Two of a quadcopter's four rotors turn clockwise, seen from above. Design their propeller: 0.45 N of lift at 6,100 rpm, for no more than 5.3 mN m.

The seat is an acetal hexagon on a collar. Take the collar's top as datum. The hexagon is 3.28 mm across flats there, 3.07 at its top, 10.2 mm up. A 1.5 mm tapping screw, 4 mm long, enters square to one flat 7.2 mm up; the hexagon has the pilot hole.

A motor hood stands beside the hub, from 5 to 15.2 mm off the axis, and reaches 2.4 mm. A guard's bow passes outside, nowhere closer than 76 mm to the axis. The next rotor's axis is 161 mm away. Total height may reach 25 mm.

Beginners will hit walls and chair legs, so blades must survive light strikes and be cheap to replace. We need 400,000 a year.

Lift for little torque calls for a large, slow propeller. Two blades reach 66.2 mm radius, which leaves almost 10 mm to the guard and about 29 mm between neighbours' tips. With an estimated lift coefficient of 0.12, 0.12 × 1.2 × 101.7² × 0.1325⁴ = 0.46 N, to be tested.

Polypropylene bends in a strike where a stiffer plastic would chip, and it is cheap to injection mould. Spinning loads it lightly: the tips move at 42 m/s, which pulls the blade with less than 1 MPa.

The pitch angle falls from about 22° at the root to under 12° at the tip, since the tip meets the air faster. The chord narrows to 9.5 mm outward, and the blade thins from 1.7 to about 1 mm. A gusset under the root joins it to the hub. The lowest blade corner clears the hood by some 5 mm.

The hub is 15.2 mm tall. Its hexagon has 0.1 mm play, and a spot face takes the screw's head.

The part in CadQuery (millimetres):

```python
"""Propeller B. Turns clockwise, seen from above. Every z is a height above the floor under the craft; the collar's top, the brief's datum, is at z = 90.8."""

import math
import cadquery as cq

CLEAR = 1.7
COUNTERBORE = 3.2
FLOAT = 0.2
SLEEVE_TOP = 89.8
ADAPTER_Z = SLEEVE_TOP + FLOAT
ADAPTER_TOP = 101
ADAPTER_AF = 3.3
COLLAR_H = 0.8
CROSS_SCREW_Z, CROSS_HEAD_Y = 98, 2.55
PROP_R, HUB_D, HUB_TOP, DIMPLE_D = 66.5, 5.9, 106, 3.6
BLADE = [(0.6, 104.6, 22, 1.7, 2.6), (5, 104.4, 22.5, 1.6, 1.3), (12, 104.2, 21, 1.5, 0.2), (25, 104, 18, 1.25, 0), (40, 103.8, 15, 1.1, 0), (68, 103.7, 11.5, 0.95, 0)]
BLADE_PLAN = [(1, 2.2), (5, 4.5), (PROP_R - 0.4, 3.3), (PROP_R - 0.4, -6.2), (10.5, -11.6), (1, -2.2)]
BLADE_STATIONS = [0.6 + 4 * k for k in range(18)]
CAMBER, BLADE_EDGE_R = 0.008, 0.3  # 1/mm, mm


def tan(degrees):
    return math.tan(math.radians(degrees))


def eased(rows, x):
    """The other columns at x, on smooth curves through the rows that never overshoot them."""
    k = min(max(sum(r[0] <= x for r in rows) - 1, 0), len(rows) - 2)
    step = rows[k + 1][0] - rows[k][0]
    t, out = (x - rows[k][0]) / step, []
    for c in range(1, len(rows[0])):
        rates = [(b[c] - a[c]) / (b[0] - a[0]) for a, b in zip(rows, rows[1:])]
        slopes = [rates[0], *(2 * p * q / (p + q) if p * q > 0 else 0 for p, q in zip(rates, rates[1:])), rates[-1]]
        out.append((1 + 2 * t) * (1 - t) ** 2 * rows[k][c] + t * (1 - t) ** 2 * step * slopes[k] + t * t * (3 - 2 * t) * rows[k + 1][c] + t * t * (t - 1) * step * slopes[k + 1])
    return out


def post(d, tip, root, draft):
    """An upright pin of diameter d at the height tip, which widens by its draft toward root."""
    height = root - tip
    return cq.Workplane(obj=cq.Solid.makeCone(d / 2, d / 2 + height * tan(draft), height, cq.Vector(0, 0, tip)))


def hexagon(across_flats, z0, z1):
    """The propeller's seat: two flats face along y, and it tapers upward by its draft."""
    radius = (across_flats - 2 * (z0 - ADAPTER_Z) * tan(0.6)) / math.sqrt(3)
    corners = [(radius * math.cos(math.radians(60 * k)), radius * math.sin(math.radians(60 * k))) for k in range(6)]
    return cq.Workplane("XY", origin=(0, 0, z0)).polyline(corners).close().extrude(z1 - z0, taper=0.6)


def camber_line(x, y):
    """Height of the blade's middle surface."""
    height, pitch, *_ = eased(BLADE, x)
    return height + y * tan(pitch) - CAMBER * y * y


def blade_sheet(across=(-14, -10, -6, -3, 0, 2, 4, 6)):
    """The twisted aerofoil, wider than the blade's plan: thickest a third behind the leading edge."""
    sections = []
    for x in BLADE_STATIONS:
        thick, gusset = eased(BLADE, x)[2:]
        trail = eased([(0, -12), *BLADE_PLAN[-2:-4:-1]], x)[0]
        upper, lower = [], []
        for y in across:
            depth = eased([(-20, 0.84), (trail, 0.85), (0, thick), (4.4, 0.88), (7, 0.8)], y)[0]
            middle = camber_line(x, y)
            upper.append(cq.Vector(x, y, middle + depth / 2))
            lower.append(cq.Vector(x, y, middle - depth / 2 - gusset * math.exp(-((y - 1) / 4) ** 2)))
        sections.append(
            cq.Wire.assembleEdges(
                [
                    cq.Edge.makeSpline(upper, parameters=across),
                    cq.Edge.makeLine(upper[-1], lower[-1]),
                    cq.Edge.makeSpline(lower, parameters=across),
                    cq.Edge.makeLine(lower[0], upper[0]),
                ]
            )
        )
    return cq.Workplane(obj=cq.Solid.makeLoft(sections))


def make_propeller_a():
    """Turns anticlockwise."""
    foot = ADAPTER_Z + COLLAR_H
    blade = (
        cq.Workplane("XY", origin=(0, 0, foot))
        .polyline(BLADE_PLAN)
        .close()
        .extrude(20)
        .edges("|Z and >X")
        .fillet(2)
        .edges("|Z")
        .filter(lambda e: 4 < e.Center().x < 12)
        .fillet(1)
        .intersect(blade_sheet())
        .edges("not |Z")
        .filter(lambda e: e.Center().x > HUB_D / 4)
        .fillet(BLADE_EDGE_R)
    )
    return (
        post(HUB_D - 0.25, foot, HUB_TOP, 0.6)
        .faces(">Z")
        .edges()
        .fillet(0.5)
        .union(blade)
        .union(blade.rotate((0, 0, 0), (0, 0, 1), 180))
        .cut(post(DIMPLE_D - 0.2, ADAPTER_TOP + 1.6, HUB_TOP + 2, 1.5))
        .cut(hexagon(ADAPTER_AF + 0.1, foot, ADAPTER_TOP + 0.3))
        .cut(cross_hole())
    )


def cross_hole():
    """Clearance hole and spot face for a propeller's screw."""
    clearance = cq.Workplane("ZX", origin=(0, 1, CROSS_SCREW_Z)).circle(CLEAR / 2).extrude(HUB_D / 2)
    spot_face = cq.Workplane("ZX", origin=(0, CROSS_HEAD_Y, CROSS_SCREW_Z)).circle(COUNTERBORE / 2).extrude(HUB_D)
    return clearance.union(spot_face)


result = make_propeller_a().mirror("XZ")
```
